A double gear for a micro servo, 60,000 a year, takes the motor's drive and passes it on through a second mesh. It turns on a fixed 0.8 mm steel pin that rises from a deck, the datum for heights. On one side, 3.15 mm away, is a nylon pinion with 10 teeth, module 0.15, tip diameter 1.9 mm and teeth from 0.85 to 3.5; the reduction is 3.2. On the other, 4.08 mm away, is a glass-filled nylon wheel with 33 teeth, module 0.2, tip diameter 6.75 mm and a face from 0.1 to 0.9; the reduction is 4.125. Above that wheel stands its own pinion, 2.93 mm across. A post stops upward movement at 1.93. All teeth have a 20° pressure angle. The gear runs at 11,900 rpm, and its output side carries 1.7 mN m at stall.

The ratios give a wheel of 32 teeth and a pinion of 8. The driven wheel lies only 0.1 mm above the deck, so this gear stands with its pinion down and its own wheel on top, 4.98 mm across. That clears the neighbour's pinion by 0.125 mm.

At stall the small teeth carry 1.73 / 0.80 = 2.2 N, about 36 MPa on a 0.8 mm face. Acetal bears 65 and runs well against nylon on both sides, so no glass filling is needed.

It is moulded in one piece, with wheel, pinion and bore in the same half of the tool so that they run true. The bore is 0.82 mm. A thin hub under the pinion takes the thrust on the deck, and 0.08 mm of end play remains under the post. Three wells, 0.3 mm deep, in the wheel's back keep the gate stubs below the face.

The part in build123d (millimetres):

```python
"""First gear. z = 0 is the wheel's back, and the pinion points up. In the servo it stands the other way up, with its back 1.85 above the deck.
The constants ending in _Z are heights in the servo, where the deck lies at 14.5."""

import math
from collections import namedtuple
from build123d import *

DRAFT = 0.5
DECK_Z = 14.5
LEAD_IN = 0.1
Mesh = namedtuple("Mesh", "module pinion wheel shift centres pinion_d wheel_d backlash clearance")
MESHES = (
    Mesh(0.15, 10, 32, 0.35, 3.15, 1.9, 4.98, 0.025, 0.3),
    Mesh(0.2, 8, 33, 0.45, 4.08, 2.14, 6.75, 0.025, 0.3),
    Mesh(0.25, 9, 26, 0.4, 4.4, 2.93, 6.82, 0.02, 0.3),
    Mesh(0.28, 9, 21, 0.65, 4.4, 3.38, 6.57, 0.01, 0.2),
    Mesh(0.3, 8, 20, 0.55, 4.4, 3.26, 6.76, 0.01, 0.2),
)
PRESSURE_ANGLE, TIP_CLEARANCE = 20, 0.2  # degrees; modules, at the wheels' roots
GEAR_GAP = 0.15
HUB_H = 0.05
PAD_H = 0.1
FACE_1 = 0.8
FACE_2 = 0.8
GEAR_2_Z = DECK_Z + PAD_H
GEAR_3_Z = GEAR_2_Z + FACE_2 + GEAR_GAP
GEAR_1_Z = GEAR_3_Z + FACE_1  # its back; its pinion points down
GATES, GATE_R, WELL_D, WELL_DEPTH = 3, 1.6, 0.9, 0.3  # wells in each wheel's back, which keep the stubs of its gates below the face
PIN_D = 0.8
RUN = 0.02
DOWN = (Align.CENTER, Align.CENTER, Align.MAX)
FLIP = (180, 0, 0)


def polar(radius, angle):
    return (radius * math.cos(math.radians(angle)), radius * math.sin(math.radians(angle)))


def involute(angle):
    return math.tan(angle) - angle


def root_radius(mesh, mate_d, clearance):
    """The root circle clears the tips of the gear that it meshes with."""
    return mesh.centres - mate_d / 2 - clearance * mesh.module


def toothed(mesh, teeth, shift, tip_d, mate_d, clearance, first_tooth):
    """Outline of an involute spur gear with fully rounded roots, with a tooth at the angle first_tooth."""
    pitch, alpha = mesh.module * teeth / 2, math.radians(PRESSURE_ANGLE)
    base, root, tip = pitch * math.cos(alpha), root_radius(mesh, mate_d, clearance), tip_d / 2
    thickness = mesh.module * (math.pi / 2 + 2 * shift * math.tan(alpha)) - mesh.backlash / 2

    def half(radius):
        return math.degrees(thickness / (2 * pitch) + involute(alpha) - involute(math.acos(min(base / radius, 1))))

    start, step = max(root + 0.45 * mesh.module, base), 360 / teeth
    flank = [start + (tip - start) * (k / 5) ** 1.5 for k in range(6)]
    edges = []
    for k in range(teeth):
        at = first_tooth + k * step
        for side in (-1, 1):
            edges.append(Edge.make_spline([Vector(polar(r, at + side * half(r))) for r in flank]))
        edges.append(Edge.make_three_point_arc(polar(tip, at - half(tip)), polar(tip, at), polar(tip, at + half(tip))))
        edges.append(Edge.make_three_point_arc(polar(start, at + half(start)), polar(root, at + step / 2), polar(start, at + step - half(start))))
    return Face(Wire(edges))


def pinion_teeth(mesh, toward):
    """The driving teeth of a mesh; a tooth points toward the wheel."""
    return toothed(mesh, mesh.pinion, mesh.shift, mesh.pinion_d, mesh.wheel_d, mesh.clearance, toward)


def wheel_teeth(mesh, toward):
    """The driven teeth of a mesh, shifted to suit the centres; a gap points toward the pinion."""
    teeth, alpha = mesh.pinion + mesh.wheel, math.radians(PRESSURE_ANGLE)
    working = math.acos(mesh.module * teeth / 2 * math.cos(alpha) / mesh.centres)
    shift = (involute(working) - involute(alpha)) * teeth / (2 * math.tan(alpha)) - mesh.shift
    return toothed(mesh, mesh.wheel, shift, mesh.wheel_d, mesh.pinion_d, TIP_CLEARANCE, toward + 180 / mesh.wheel)


def gate_wells():
    """Wells in a ring, from a wheel's back at z = 0 upward."""
    with BuildPart(mode=Mode.PRIVATE) as wells:
        with BuildSketch(), PolarLocations(GATE_R, GATES):
            Circle(WELL_D / 2)
        extrude(amount=WELL_DEPTH, taper=4 * DRAFT)
    return wells.part


number = 1
face = FACE_1
height = GEAR_1_Z - DECK_Z
shaft_d = PIN_D
wheel_toward = 0
pinion_toward = 180

driven, driving = MESHES[number - 1], MESHES[number]
with BuildPart() as gear:
    extrude(wheel_teeth(driven, wheel_toward), amount=face, dir=(0, 0, 1))
    extrude(Pos(0, 0, face) * pinion_teeth(driving, pinion_toward), amount=height - face - HUB_H, dir=(0, 0, 1))
    with Locations((0, 0, height)):
        Cylinder(root_radius(driving, driving.wheel_d, driving.clearance) - RUN, HUB_H, align=DOWN)
    with Locations(Rotation(*FLIP)):
        CounterSinkHole((shaft_d + RUN) / 2, shaft_d / 2 + LEAD_IN, height, 90)
    add(gate_wells(), mode=Mode.SUBTRACT)

result = gear.part
```
